- Outer side plate of a lifting fork frame's heel. It holds one end of a crank's shaft and joins the frame's head to its foot.
- Datum: the heel's load face, and the floor with the forks down; distances run forward from the face.
- Heel plate: 8 thick, from 25 to 630 high. The cheek is welded to its front.
- Head plate against the inner face, 610 to 630 high; a column lug likewise, 160 to 180 high.
- Crank shaft: 30 diameter, 52 forward, 100 high. This end bears 9.5 kN.
- A fixed bulkhead stands 105 forward. The frame rises 120 mm along it, beside people's hands.
- 400 a year.

Hands near a moving frame settle the outline. A stepped or slanting front edge would open and close a gap against the bulkhead as the frame rises. A straight one, 97 forward, keeps the same 8 mm through the whole lift, so that nothing closes on a finger. So the cheek is a plain strip 89 wide and 605 high, with a 15 mm radius at its lower front corner.

It is laser-cut from 15 mm S355. The shaft presses on its hole with 9500/(30 × 15) = 21 MPa, and beside the hole 59 mm of width is left.

The 30 mm hole is reamed after welding, in line with the plate at the shaft's other end, because welding would pull two finished holes apart. So the model has it at 29 mm, as the laser cuts it: a hole cut to 30 would leave the reamer nothing. The other plate's designer is asked for a 29 mm hole too. At this length the edges are broken by hand, 0.3 mm all round.

The model, in OpenSCAD:

```openscad
// Cheek, drawn lying flat: X is 0 at the heel's load face and minus forward of it, Y is the height above the floor.

$fn = 96;

EDGE = 0.3; // edge break of pieces that a hand can reach and that are too large to tumble; on sheet it is made with a hand beveller
FORK_BOTTOM = 25;
HEEL_TOP = 630;
HEEL_T = 8;
HEEL_DEPTH = 97;
CHEEK_T = 15;
LIFT_Y = -52;
CRANK_AT = [LIFT_Y, 100];
CRANK_SHAFT = 30;
REAMING = 1; // left in the shaft's hole, off its diameter, for the reamer after welding
CORNER_R = 15;
eps = 0.01;

module outline() {
    hull() {
        polygon([[-HEEL_T, FORK_BOTTOM], [-HEEL_T, HEEL_TOP], [-HEEL_DEPTH, HEEL_TOP]]);
        translate([-HEEL_DEPTH + CORNER_R, FORK_BOTTOM + CORNER_R])
            circle(r = CORNER_R);
    }
}

// Its straight front edge keeps one narrow gap to the bulkhead through the whole lift, so that nothing closes on a finger.
module cheek() {
    difference() {
        // the outline's edges are broken on both sides, the hole's stay sharp
        hull() {
            linear_extrude(CHEEK_T)
                offset(delta = -EDGE)
                    outline();
            translate([0, 0, EDGE])
                linear_extrude(CHEEK_T - 2 * EDGE)
                    outline();
        }
        translate([CRANK_AT[0], CRANK_AT[1], -eps])
            cylinder(d = CRANK_SHAFT - REAMING, h = CHEEK_T + 2 * eps);
    }
}

cheek();
```
